The main shell of a driverless sweeper covers its wired steel chassis and is lowered over it from above. Coordinates are x from the centreline, y rearward from the machine's front, z from the floor. It stands on a deck at z 254, fixed at x ±231, y 335, 420 and 505, and is tied to frame ears at x ±25, z 476 at the back. A hopper 486 mm wide and up to z 428 rolls out rearward. A battery 370 mm wide lifts out through the top, under a cover that rests on a plane rising 5.7° rearward from z 798 at y 250. The drive wheels' inner faces are at x ±292. A push handle on the upper back brings up to 250 N. Fan air leaves at the rear, where fingers must not enter. Two front cheeks, 3 mm thick, lap over the shell's front edges, along a seam that leans 5° rearward from y 272 at the deck. A door 3 mm thick, 174 by 102 mm, lies flush in the left side over the battery isolator and the charging socket. The shell also carries the wheels' fenders and, at the back, two lamps, two sonars, a brake switch and the hopper's latch; leads from the sensor pods on the handle enter its sides. Knocks from pallets are routine. Make 300 a year.

This is a large hollow shape with inward feet and dented sides, which a one-sided forming tool wouldn't release. At 300 a year an injection tool of this size can't pay. I rotomould it in HDPE with a 6 mm wall, which also takes knocks without cracking.

The process sets the details. Steps for cheeks and door slope at 27° so that the melt can follow, and inside corners are rounded. The powder won't fill a sharp corner of the mould, so the outside edges at the rim, the foot and the front lap are rounded to 6 mm, which also keeps the wall even. The cover's 3 mm edge ends flush with the rim and so stands over the rounding. I ask the cover's designer for a strip 8 mm wide, glued inside that edge, which reaches 5 mm onto the flat and rests there. Pockets and a raised brow stiffen the flat sides.

A router then opens five sides. The top opening is 380 mm wide, 5 mm clear of the battery each side. The rear one is 496 mm wide and reaches z 434, for the hopper. The floor opening follows the chassis. The air slots are 6 mm high, which lets in no more than a fingertip. Slots of 11 mm would stop the 12 mm standard test finger, but a thin finger would get in, and ISO 13857 asks for 100 mm to the nearest danger behind slots of 10 to 12 mm. The fan's wheel is only some 30 mm away, which is enough behind slots of 6 mm, where 10 mm is asked for. Thirteen rows 12 mm apart from z 654 have 95% of the area that seven rows of 11 mm slots would give, with a bridge 8 mm wide left in the middle of each slot. Without the bridges, the strips between the slots would be 6 mm square and 130 mm long. In HDPE of 800 MPa each would give 2.6 mm under 20 N, and a finger could spread them; halving their length cuts that to 0.3 mm. Fixing holes are drilled in a jig after moulding, because shrinkage would scatter moulded ones.

The part in CadQuery (millimetres):

```python
"""Body."""

import math
import cadquery as cq

X, Y, Z = cq.Vector(1, 0, 0), cq.Vector(0, 1, 0), cq.Vector(0, 0, 1)
SIDES = (1, -1)
CLEAR = {3: 3.4, 4: 4.5, 5: 5.5, 6: 6.6, 8: 9}  # clearance holes
INSERT_HOLE = {3: 4, 4: 5}
PANEL_HOLE = 16.25  # for M16 barrels


def tan(degrees):
    return math.tan(math.radians(degrees))


def polar(r, degrees):
    return r * math.cos(math.radians(degrees)), r * math.sin(math.radians(degrees))


def seat(at, out):
    """Where a screw, nut or panel unit bears; its z points out of the work."""
    return cq.Plane(origin=cq.Vector(at), normal=cq.Vector(out)).location


def lifted(seats, by):
    return [s * cq.Location((0, 0, by)) for s in seats]


def flipped(place):
    """The same seat on the other side of the robot."""
    plane = cq.Plane(place)
    p, n = plane.origin, plane.zDir
    return seat((-p.x, p.y, p.z), (-n.x, n.y, n.z))


def both(seats):
    return [*seats, *map(flipped, seats)]


def on_skin(body, start, way):
    """The seat where a line from start first meets a curved body."""
    solid, start = body.val(), cq.Vector(start)
    chord = cq.Edge.makeLine(start, start + way * 2000).intersect(solid)
    hits = [v.Center() for v in chord.Vertices() if (v.Center() - start).Length > 0.01]
    point = min(hits, key=lambda hit: (hit - start).Length)
    vertex = cq.Vertex.makeVertex(*point.toTuple())
    normal = min(solid.Faces(), key=lambda face: face.distance(vertex)).normalAt(point)
    return seat(point, normal if normal.dot(way) < 0 else normal * -1)


def outline(corners, r=0):
    """A polygon; each corner is (u, v), rounded by r, or (u, v, its own radius)."""
    turn = sum(a[0] * b[1] - b[0] * a[1] for a, b in zip(corners, [*corners[1:], corners[0]]))
    corners = corners if turn > 0 else corners[::-1]
    face = cq.Face.makeFromWires(cq.Wire.makePolygon([cq.Vector(c[0], c[1], 0) for c in corners], close=True))
    for c in corners:
        radius = c[2] if len(c) > 2 else r
        if radius:
            corner = min(face.Vertices(), key=lambda v: math.hypot(v.X - c[0], v.Y - c[1]))
            face = face.fillet2D(radius, [corner])
    return face.outerWire()


def mirrored(half):
    """The corners of a symmetric outline from those of its +u half."""
    return [*half, *[(-c[0], *c[1:]) for c in half[::-1] if c[0]]]


def rectangle(u0, u1, v0, v1, r=0):
    return outline([(u0, v0), (u1, v0), (u1, v1), (u0, v1)], r)


def grown(corners, by):
    """The corners of an outline, moved out by a distance; outside radii grow with it."""
    points = [cq.Vector(c[0], c[1], 0) for c in corners]
    n, out = len(corners), []
    sense = math.copysign(1, sum(corners[k - 1][0] * c[1] - c[0] * corners[k - 1][1] for k, c in enumerate(corners)))
    for k, c in enumerate(corners):
        a, b = (points[k] - points[k - 1]).normalized(), (points[(k + 1) % n] - points[k]).normalized()
        p = points[k] + (a + b).cross(Z) * (sense * by / (1 + a.dot(b)))
        out.append((p.x, p.y, *[max(r + by * math.copysign(1, sense * a.cross(b).z), 0.5) if r else 0 for r in c[2:]]))
    return out


def prism(plane, start, end, *outlines):
    """Extrudes outlines along a plane's normal."""
    base = cq.Workplane(plane).workplane(offset=start)
    return base.newObject([o.moved(base.plane.location) for o in outlines]).toPending().extrude(end - start)


def facet(body, point, normal, inset=0):
    """Cuts away what lies outside a plane."""
    normal = cq.Vector(normal).normalized()
    point = cq.Vector(point) - normal * inset
    pieces = body.val().split(cq.Face.makePlane(basePnt=point, dir=normal)).Solids()
    kept = [piece for piece in pieces if (piece.Center() - point).dot(normal) < 0]
    return cq.Workplane(obj=cq.Compound.makeCompound(kept).clean())


def ridges(solid, least=25):
    """The edges that stand out, where the surface turns by more than an angle."""
    normals = {edge: [] for edge in solid.Edges()}
    for face in solid.Faces():
        for edge in face.Edges():
            normals[edge].append(face.normalAt(edge.positionAt(0.5)))
    return [edge for edge, n in normals.items()
            if math.degrees(n[0].getAngle(n[-1])) > least and not solid.isInside(edge.positionAt(0.5) + (n[0] - n[-1]).normalized() * 0.3)]


def pierce(body, holes, depth, above):
    """Holes of several sizes through one wall: [(seats, diameter), ...]."""
    return body.cut(cq.Workplane().newObject(
        [cq.Solid.makeCylinder(d / 2, depth + above, cq.Vector(0, 0, -depth)).moved(s) for seats, d in holes for s in seats]))


def at_each(places, seats):
    return [p * s for p in places for s in seats]


SIDE_VIEW = "YZ"  # outlines in (y, z), extruded along x
FRONT_VIEW = "XZ"  # outlines in (x, z), extruded along -y
WHEEL_Y, WHEEL_R = 740, 88
DECK_Z = 254
PLATE = 4
HULL_ROWS = [(30, 136, 1034, 116), (170, 136, 1027, 116), (310, 140, 1007, 114), (450, 156, 977, 111), (590, 189, 946, 108), (730, 228, 916, 103), (900, 280, 878, 97)]  # z, front y, rear y, front radius
HULL_X, HULL_FLARE, HULL_LEAN = 268, 0.018, 0.033  # half width at the seam's foot, and its change along y and z
REAR_R, REAR_CROWN = 100, 26
SEAM_Y = 272
SEAM_LEAN = 5
LAP = 52
RIM_Y, RIM_Z, RIM_SLOPE = 250, 798, 5.7  # the plane that the cover stands on
BODY_WALL, MELT_R, SHELL_WALL, GAP = 6, 2.2, 3, 0.3
BODY_EDGE = 6  # the smallest outside radius that the powder fills
BODY_STEP = [(640, DECK_Z), (705, 150)]  # y, z of the drop beside the wheels
RIM = cq.Plane(origin=(0, RIM_Y, RIM_Z), xDir=(1, 0, 0), normal=(0, -tan(RIM_SLOPE), 1))
SEAM_NORMAL = cq.Vector(0, -1, tan(SEAM_LEAN))


def side_x(y, z):
    return HULL_X + HULL_FLARE * (y - SEAM_Y) - HULL_LEAN * (z - DECK_Z)


FLANK = cq.Plane(origin=(side_x(0, 0), 0, 0), xDir=(HULL_FLARE, 1, 0), normal=(1, -HULL_FLARE, HULL_LEAN))  # the flat left side; outlines in (y, z)


def plan(front_x, front, rear_x, rear, front_r, rear_r, crown):
    """A level outline: straight front and sides, crowned back."""
    wire = (
        cq.Workplane()
        .moveTo(-rear_x, rear - crown)
        .lineTo(-front_x, front)
        .lineTo(front_x, front)
        .lineTo(rear_x, rear - crown)
        .threePointArc((0, rear), (-rear_x, rear - crown))
        .close()
        .val()
    )
    face = cq.Face.makeFromWires(wire)
    face = face.fillet2D(rear_r, [v for v in face.Vertices() if v.Y > rear - crown - 1])
    face = face.fillet2D(front_r, [v for v in face.Vertices() if v.Y < front + 1])
    return face.outerWire()


def hull(inset=0):
    rows = [plan(side_x(front, z) - inset, front + inset, side_x(rear - REAR_CROWN, z) - inset, rear - inset, r - inset, REAR_R - inset, REAR_CROWN - inset / 5)
            .moved(cq.Location((0, 0, z))) for z, front, rear, r in HULL_ROWS]
    return cq.Workplane(obj=cq.Solid.makeLoft(rows).clean())


HULL, HULL_INSIDE, HULL_LAP = hull(), hull(BODY_WALL), hull(SHELL_WALL + GAP)
RAMP = 27  # the steps under cheeks and door slope, so that the melt can follow them
SEAM = [cq.Plane(on_skin(HULL_LAP, (400, SEAM_Y + (z - DECK_Z) * tan(SEAM_LEAN), z), -X)).origin for z in (DECK_Z, 620, RIM_Z + 10)]
BROW = dict(tip=(500, 662), apex=(705, 788), top=(748, 838), under=(706, 752))  # y, z of the crease over each side
BROW_OUT, BROW_ROUND, BROW_BLEND = 25, 14, 8
POCKETS = [[(648, 686, 14), (446, 584, 12), (440, 432, 12), (668, 612, 14)],
           [(712, 600, 14), (540, 288, 12), (722, 300, 14), (760, 572, 20)]]
POCKET_DEPTH, POCKET_FLOOR = 7, 3
DIMPLE, DIMPLE_R, DIMPLE_DEPTH = on_skin(HULL, (400, 888, 378), -X), 110, 4  # the dish in each rear corner
DOOR = [(312, 279, 8), (486, 279, 8), (486, 381, 8), (312, 381, 8)]
DOOR_T = 3
DOOR_OPENING = rectangle(348, 460, 296, 364, 8)  # to the isolator and the charging socket
TOP_OPENING = outline(mirrored([(190, 230), (190, 835, 70)]))
FRONT_OPENING = outline(mirrored([(243, 240), (243, 345, 20), (190, 760, 20), (190, 830)]))
FLOOR_OPENING = outline(mirrored([(243, 200), (243, 290, 8), (214, 300, 8), (214, 524, 8), (262, 534, 8), (262, 606, 8), (268, 616, 8), (268, 925, 8), (248, 962, 8),
                                  (248, 1050)]))  # passes over the wired chassis
HOPPER_OPENING = outline(mirrored([(248, 135), (248, 434, 10)]))
VENTS = [rectangle(a, a + 61, z, z + 6, 2.8) for a in (-145, -76, 15, 84) for z in range(654, 800, 12)]  # for the fan's air; they let in no more than a fingertip
CHEEK_SCREWS = [on_skin(HULL, (400, y, z), -X) for y, z in ((292, 780), (266, 544), (238, 286))]
TAIL_LAMPS = both([on_skin(HULL, (175, 1100, 520), -Y)])
REAR_SONARS = both([on_skin(HULL, (95, 1100, 500), -Y)])
BRAKE_SWITCH = [on_skin(HULL, (0, 1100, 560), -Y)]  # under the handle
BACK_SCREWS = both([on_skin(HULL, (25, 1100, 476), -Y)])  # tie the back to the frame beside the latch
DOOR_AT = FLANK.location
DOOR_SCREW = [cq.Location((331, 325, 0))]
DOOR_PEGS = [cq.Location((470, z, -DOOR_T)) for z in (300, 360)]
BODY_BOLT_X, BODY_BOLT_Y = 231, (335, 420, 505)
BODY_BOLTS = both([seat((BODY_BOLT_X, y, DECK_Z + BODY_WALL + PLATE), Z) for y in BODY_BOLT_Y])
BOLT_WAYS, BOLT_WAY_D = both([seat((BODY_BOLT_X, y, RIM_Z + (y - RIM_Y) * tan(RIM_SLOPE)), Z) for y in BODY_BOLT_Y]), 15  # under the cover, for bolt and socket
CLAMP_SCREWS = both([seat((BODY_BOLT_X, y, DECK_Z), -Z) for y in (378, 462)])  # their heads are the body's pilots in the deck
LATCH_AT = on_skin(HULL, (0, 1100, 455), -Y)


def flank_point(at, out=0):
    return FLANK.toWorldCoords((*at, out))


def brow(inset=0):
    """The wedge that rises out of the left side toward the pod."""
    tip, top, under, apex = flank_point(BROW["tip"]), flank_point(BROW["top"]), flank_point(BROW["under"]), flank_point(BROW["apex"], BROW_OUT)
    wedge = prism(FLANK, -14 - inset, 40, rectangle(350, 850, 560, 930))
    for a, b in ((top, tip), (tip, under), (under, top)):
        normal = (a - apex).cross(b - apex)
        wedge = facet(wedge, apex, normal if normal.x > 0 else normal * -1, inset)
    return wedge


def dent(corners, depth, slope, inset=0, radius=0):
    """A hollow in the left side, with sloping flanks."""
    levels = [outline(grown(corners, inset * tan(slope / 2) + h / tan(slope))).moved(FLANK.location * cq.Location((0, 0, h - inset)))
              for h in (-depth, 1 + inset)]
    hollow = cq.Workplane(obj=cq.Solid.makeLoft(levels, True))
    if radius:
        hollow = hollow.faces(cq.selectors.DirectionMinMaxSelector(FLANK.zDir, False)).edges().fillet(radius)
    return hollow


def body_form(inset=0):
    """The body as the mould gives it, or made smaller all round."""
    (y0, z0), (y1, z1) = BODY_STEP

    # the cheeks lie on this step
    lap = facet(hull(inset + SHELL_WALL + GAP), (0, SEAM_Y - LAP, DECK_Z), SEAM_NORMAL, inset)
    lap = facet(lap, (0, SEAM_Y + 20, DECK_Z), SEAM_NORMAL * -1)

    body = facet(hull(inset), (0, SEAM_Y - 8, DECK_Z), SEAM_NORMAL)
    for a, b in zip(SEAM, SEAM[1:]):
        out = cq.Vector(tan(RAMP), 1, 0).cross(b - a)
        for side in SIDES:
            body = facet(body, (side * a.x, a.y, a.z), (side * out.x, out.y, out.z), inset)

    shells = brow(BROW_ROUND).solids().val().shell([], BROW_ROUND - inset).Shells()
    wedge = cq.Solid.makeSolid(max(shells, key=lambda s: s.BoundingBox().DiagonalLength))
    body = body.union(cq.Workplane().newObject([wedge, wedge.mirror("YZ")]))

    def at_brow_foot(edge):
        p = edge.positionAt(0.5)
        return BROW["tip"][0] < p.y < BROW["top"][0] and edge.Length() < 300 and abs(abs(p.x) + inset - side_x(p.y, p.z)) < 0.3

    feet = [edge for edge in body.edges().vals() if at_brow_foot(edge)]
    body = body.newObject(feet).fillet(BROW_BLEND + inset)
    body = body.union(lap)

    dents = [dent(p, POCKET_DEPTH, 45, inset, POCKET_FLOOR + inset).val() for p in POCKETS]
    dish = DIMPLE * cq.Location((0, 0, DIMPLE_R - DIMPLE_DEPTH), (1, 0, 0), 90) * cq.Location((0, 0, 0), (0, 0, 1), 90)
    dents.append(cq.Solid.makeSphere(DIMPLE_R + inset, angleDegrees1=-90, angleDegrees2=90).moved(dish))
    body = body.cut(cq.Workplane().newObject([*dents, *[d.mirror("YZ") for d in dents]]))
    body = body.cut(dent(grown(DOOR, DOOR_T / tan(RAMP) + 0.4), DOOR_T, RAMP, inset))

    body = facet(body, RIM.origin, RIM.zDir, inset)
    side = outline(grown([(100, z0), (y0, z0), (y1, z1), (1100, z1), (1100, 1000), (100, 1000)], -inset))
    return body.intersect(prism(SIDE_VIEW, -400, 400, side))


def body_room():
    """The room inside; the melt rounds its corners."""
    room = body_form(BODY_WALL).solids().val()
    edges = ridges(room)
    for radius in (MELT_R, MELT_R - 0.005, MELT_R + 0.005):
        rounded = room.fillet(radius, edges)
        if rounded.isValid():
            break
    return cq.Workplane(obj=rounded)


def body_outside():
    """The outside, with its edges rounded at rim, foot and front lap."""
    form = body_form().solids()
    ends = {edge for face in form.val().Faces() if face.geomType() == "PLANE" and abs(face.normalAt().x) < 0.01 for edge in face.Edges()}
    return form.newObject([edge for edge in ridges(form.val()) if edge in ends]).fillet(BODY_EDGE)


HANDLE_AT = cq.Location((0, 887, 860), (1, 0, 0), 12.4)
SONAR_D = 22.25
COVER_EDGE, COVER_TOP = 20, 48
COVER_ROWS = [(0.6, 249.5, -4.5, 258, 639, 101, REAR_R, REAR_CROWN), (COVER_EDGE, 248.5, 2.5, 257, 636, 99, REAR_R - 1, REAR_CROWN),
              (COVER_TOP, 198, 128, 205, 574, 95, 70, 16)]  # height, then as for plan


def cover_form():
    levels = [plan(*row).moved(RIM.location * cq.Location((0, 0, h))) for h, *row in COVER_ROWS]
    return cq.Workplane(obj=cq.Solid.makeLoft(levels, True))


COVER_SCREWS = both([on_skin(cover_form(), (x, y, 1000), -Z) for x, y in ((226, 540), (229.1, 735))])
FENDER_POSTS = [seat((side_x(WHEEL_Y + y, WHEEL_R + z), WHEEL_Y + y, WHEEL_R + z), X) for y, z in (polar(117.5, a) for a in (45, 80))]  # screwed from inside the body
COVER_BRACKET_T = 2


def under_cover(screw):
    """The frame on the body's rim under one of the cover's side screws; its x points outboard."""
    plane = cq.Plane(screw)
    p, n = plane.origin, plane.zDir
    return cq.Plane(origin=p - RIM.zDir * RIM.toLocalCoords(p).z, xDir=n - RIM.zDir * n.dot(RIM.zDir), normal=RIM.zDir).location


COVER_BRACKETS = [under_cover(s) for s in COVER_SCREWS]
COVER_BRACKET_FOOT = [cq.Location((-28.5, 0, COVER_BRACKET_T))]
HANDLE_SCREWS = both([on_skin(HULL_INSIDE, (HANDLE_AT * cq.Location(at)).toTuple()[0], way)
                      for at, way in (((0, -135, -22), X), ((35, -100, 0), Y), ((0, -104, -160), X))])
POD_WAYS = both([on_skin(HULL, (400, 773, 761), -X)])
BODY_INSERTS = lifted(both(CHEEK_SCREWS), -SHELL_WALL - GAP) + lifted(at_each(COVER_BRACKETS, COVER_BRACKET_FOOT), -COVER_BRACKET_T)
DOOR_INSERT = lifted(at_each([DOOR_AT], DOOR_SCREW), -DOOR_T)
BODY_HOLES = [(BODY_INSERTS, INSERT_HOLE[3]), (DOOR_INSERT, INSERT_HOLE[4]), (lifted(BODY_BOLTS, -PLATE) + HANDLE_SCREWS + BACK_SCREWS, CLEAR[5]), (both(FENDER_POSTS), CLEAR[3]),
              ([*TAIL_LAMPS, *BRAKE_SWITCH, LATCH_AT], PANEL_HOLE), (REAR_SONARS, SONAR_D), (CLAMP_SCREWS, CLEAR[4]), (BOLT_WAYS, BOLT_WAY_D), (POD_WAYS, 10), (at_each([DOOR_AT], DOOR_PEGS), 4.2)]

part = body_outside().cut(body_room())
part = part.cut(facet(prism("XY", 700, 900, TOP_OPENING), RIM.origin, RIM.zDir * -1, -15))
part = part.cut(facet(prism(FRONT_VIEW, -320, -200, FRONT_OPENING), (0, SEAM_Y - LAP + 10, DECK_Z), SEAM_NORMAL * -1))
part = part.cut(prism("XY", 140, DECK_Z + 10, FLOOR_OPENING))
part = part.cut(prism(FRONT_VIEW, -1050, -875, HOPPER_OPENING, *VENTS))
part = part.cut(prism(SIDE_VIEW, 250, 290, DOOR_OPENING))
part = pierce(part, BODY_HOLES, BODY_WALL + 1.5, 1.5)

result = part
```
